We need the front wall of a robot's base, 30 a year, to join an 880 × 600 mm deck to end plates that stop 85 mm short of the front; the deck's underside lies 380 mm above the floor plate's. Measured from the wall's middle and bottom edge, two foot brackets 110 mm wide sit at x = ±373 and together carry up to 4.5 kN, and an 80 mm square motor passes through at (345, 205), with a 12 mm socket toward the middle and 5.5 mm of sliding travel each way along x. Its gearbox plate takes M6 screws at x = 300, 345 and 390, z = 151 and 259, under 2 kN of belt pull; the belt runs out round the right-hand corner at z = 297 to 322 and needs 14 mm above it for lifting over a pulley, and an M6 earth point goes at (398, 115), all in a solvent booth.

This wall is both structure and drive mount, so I make it from one 6 mm S235 sheet, laser-cut and bent, and weld it to the deck and ends. The 85 mm returns bring the joints away from the corners. Bending to a 12 mm outside radius leaves the flat running to x = 428, exactly where the foot brackets end.

The motor window is 107 × 88 mm. It sits off-centre toward the socket, and keeps 2.5 and 1.5 mm clear at the ends of the slide. Seven M6 holes, six for the gearbox plate and one for the earth point, are tapped straight into the 6 mm wall, which gives six threads each and needs no nuts behind.

The belt's opening wraps the corner, from x = 355 on the front to 50 mm along the return. It is 47 mm high: the 25 mm belt row, 4 mm clear below and above, and 14 mm for lifting. The wall stays whole above and below it. Powder coat follows welding, with all seven threads plugged and a 14 mm circle masked round the earth hole: the coat insulates, and the earth lug must lie on bare steel.

CAD program (CadQuery, mm):

```python
"""Base front."""

import cadquery as cq

MAIN_ROW = 25
BASE_X, BASE_Y, BASE_CORNER, BASE_WALL = 440, 300, 12, 6  # half length, half width, outside radius, thickness
BASE_BOTTOM, DECK_TOP, DECK = 75, 470, 15
DECK_UNDER = DECK_TOP - DECK
BASE_HEIGHT = DECK_UNDER - BASE_BOTTOM
END_HALF = 215  # where the sides' returns meet the end plates
EARTH_STUD = (398, 190)
CAROUSEL_BELT_Z = 372
WORM_Z = 280
WORM_MOTOR_X = 345
WORM_PLATE_SCREWS = [(x, y) for x in (-45, 0, 45) for y in (-54, 54)]
BELT_WINDOW_FROM = (355, -250)
BELT_LIFT = 14  # room in the base's window to lift the belt over the gearbox's pulley


def tray(inset):
    """A block with rounded front corners, inset from the outside of the wall."""
    return (
        cq.Workplane("XY", origin=(0, inset - BASE_Y, 0))
        .box(2 * (BASE_X - inset), BASE_Y - END_HALF - inset, BASE_HEIGHT, centered=(True, False, False))
        .edges("|Z and <Y")
        .fillet(BASE_CORNER - inset)
    )


side = tray(0).cut(tray(BASE_WALL))

wall = cq.Workplane("XZ", origin=(WORM_MOTOR_X, -BASE_Y, WORM_Z - BASE_BOTTOM))
(x0, z0), (x1, z1) = (-60, -44), (47, 44)  # passes the carousel motor
motor_window = (
    wall.center((x0 + x1) / 2, (z0 + z1) / 2)
    .rect(x1 - x0, z1 - z0)
    .extrude(-BASE_WALL)
    .edges("|Y")
    .fillet(5)
)
screw_holes = (
    wall.pushPoints(WORM_PLATE_SCREWS + [(EARTH_STUD[0] - WORM_MOTOR_X, EARTH_STUD[1] - WORM_Z)])
    .circle(6 / 2)
    .extrude(-BASE_WALL)
)
belt_window = cq.Workplane(
    "XY", origin=(BELT_WINDOW_FROM[0], -BASE_Y, CAROUSEL_BELT_Z - BASE_BOTTOM - 4)
).box(
    BASE_X - BELT_WINDOW_FROM[0],
    BELT_WINDOW_FROM[1] + BASE_Y,
    MAIN_ROW + 8 + BELT_LIFT,
    centered=False,
)

result = side.cut(motor_window).cut(screw_holes).cut(belt_window)
```
